A robot's wrist is driven by a hollow tube with a rod turning inside it. Design the gear at the tube's rear end. Positions are from that end, positive towards the wrist.

- Tube: 28 mm, with external splines (54 teeth, module 0.5, pressure angle 20°) up to 10 mm, a neck, and a shoulder at 17 mm. A snap ring, 31 mm across, sits from 1.6 to 3.1 mm.
- Driving pinion: 24 teeth, module 2, pressure angle 20°, 68 mm away, teeth from −10 to +6 mm.
- Rod bearing: 25 × 37 × 7, from −10 to −3 mm. The gear holds its outer ring.
- Support bearing: 40 × 52 × 7, from 10 to 17 mm. The gear carries its inner ring.
- Both bearings must allow 0.7 mm of axial float.
- On the same axis other gears end at −12 mm, but for the rod bearing's shoulder and journal, and begin at +10 mm.
- 20 N·m peak, 2,030 rpm, greased.

Quantity: 1,000 a year.

Four neighbours meet in 27 mm of length, so the gear is also a bearing housing and a journal.

The centre distance gives 44 teeth. They are 12 mm wide, from −10 to +2 mm. The rear face has a 37 mm bore for the rod's bearing, 7.7 mm deep, which leaves the 0.7 mm of float. A 35 mm bore behind it gives room to fit the snap ring.

The splined hub lies between that ring and the tube's shoulder, so the gear is held both ways without a screw. About 7 mm of spline is engaged. With half the teeth bearing, 20 N·m presses the flanks with roughly 9 MPa.

Outside, the hub steps down to a 40 mm journal for the support bearing. Its shoulder stops 0.7 mm short of the ring, again for float, and both rings slide by hand.

16MnCr5 is turned, hobbed and broached, then case-hardened and ground.

The model, in CadQuery:

```python
"""Bend gear. z = 0 is its rear face, 10 mm behind the tube's rear end; z runs towards the wrist."""

import math
import cadquery as cq


def polar(r, angle):
    return r * math.cos(math.radians(angle)), r * math.sin(math.radians(angle))


LEAD_IN = 0.5
SLIP = 0.02
THINNED = 0.075
B_WHEEL_MODULE, B_WHEEL_TEETH, B_WHEEL_END = 2, 44, 12
B_WHEEL_TIP = B_WHEEL_MODULE * (B_WHEEL_TEETH / 2 + 1)
B_WHEEL_X = 126
DRIVE_TUBE_X = 136
HUB_MODULE, HUB_TEETH, SPLINE_LENGTH, HOB_ROOM = 0.5, 54, 10, 7
HUB_TIP = HUB_MODULE * (HUB_TEETH / 2 + 1)
TUBE_RING_THICKNESS = 1.5
HUB_START = DRIVE_TUBE_X - B_WHEEL_X + 1.6 + TUBE_RING_THICKNESS
HUB_END = DRIVE_TUBE_X - B_WHEEL_X + SPLINE_LENGTH + HOB_ROOM
FLOAT = 0.7


def half_tooth(module, teeth, r, thinned=0):
    """Half the angle, in degrees, that a 20 degree involute tooth covers at radius r."""
    pitch = module * teeth / 2

    def involute(radius):
        a = math.acos(min(1, pitch * math.cos(math.radians(20)) / radius))
        return math.tan(a) - a

    return math.degrees((math.pi / 2 - thinned / module) / teeth + involute(pitch) - involute(r))


def slip(d):
    """The radius of a spigot or journal that is pushed by hand into a bore of diameter d."""
    return (d - SLIP) / 2


def ease(d):
    """The radius of a seat into which a bearing of diameter d is pushed by hand."""
    return (d + SLIP) / 2


def ring_of(tool, count):
    """Copies of a cutter, evenly spaced about z."""
    shape = tool.val()
    return cq.Workplane("XY").polarArray(0, 0, 360, count).eachpoint(lambda loc: shape.moved(loc))


def tooth_gap():
    """The gap between the wheel's first tooth, on +x, and the next."""
    root = B_WHEEL_TIP - 2.25 * B_WHEEL_MODULE
    step = 360 / B_WHEEL_TEETH
    radii = [root + (B_WHEEL_TIP - root) * f for f in (0, 0.12, 0.36, 0.66, 1)]
    halves = [half_tooth(B_WHEEL_MODULE, B_WHEEL_TEETH, r, THINNED) for r in radii]
    left = [polar(r, half) for r, half in zip(radii, halves)]
    right = [polar(r, step - half) for r, half in zip(radii, halves)]
    return (
        cq.Workplane("XY")
        .moveTo(*left[0])
        .spline(left[1:], includeCurrent=True)
        .lineTo(*polar(B_WHEEL_TIP + B_WHEEL_MODULE, step / 2))
        .lineTo(*right[-1])
        .spline(right[-2::-1], includeCurrent=True)
        .threePointArc(polar(root, step / 2), left[0])
        .close()
        .extrude(B_WHEEL_END)
    )


def spline_gap():
    """The gap on +x in the splined bore."""
    radii = [HUB_TIP + rise * HUB_MODULE for rise in (-1.9, -1, 0.25)]
    lower = [polar(r, -half_tooth(HUB_MODULE, HUB_TEETH, r)) for r in radii]
    upper = [(x, -y) for x, y in lower]
    return (
        cq.Workplane("XY", origin=(0, 0, HUB_START))
        .moveTo(*lower[0])
        .threePointArc(lower[1], lower[2])
        .lineTo(*upper[2])
        .threePointArc(upper[1], upper[0])
        .close()
        .extrude(HUB_END - HUB_START)
    )


seat, spigot = ease(37), slip(40)
bore = HUB_TIP - 1.8 * HUB_MODULE

# (radius, height), with the square outside corners chamfered
profile = [
    (seat + LEAD_IN, 0),
    (B_WHEEL_TIP - LEAD_IN, 0),
    (B_WHEEL_TIP, LEAD_IN),
    (B_WHEEL_TIP, B_WHEEL_END - LEAD_IN),
    (B_WHEEL_TIP - LEAD_IN, B_WHEEL_END),
    (25, B_WHEEL_END),
    (25, 18.5 - LEAD_IN),
    (25 - LEAD_IN, 18.5),
    (21.5, 18.5),
    (21.5, 20 - FLOAT),
    (spigot, 20 - FLOAT),
    (spigot, HUB_END - LEAD_IN),
    (spigot - LEAD_IN, HUB_END),
    (bore + LEAD_IN, HUB_END),
    (bore, HUB_END - LEAD_IN),
    (bore, HUB_START + LEAD_IN),
    (bore + LEAD_IN, HUB_START),
    (17.5, HUB_START),
    (17.5, 7 + FLOAT),
    (seat, 7 + FLOAT),
    (seat, LEAD_IN),
]

result = (
    cq.Workplane("XZ")
    .polyline(profile)
    .close()
    .revolve(360, (0, 0, 0), (0, 1, 0))
    .cut(ring_of(tooth_gap(), B_WHEEL_TEETH))
    .cut(ring_of(spline_gap(), HUB_TEETH))
)
```
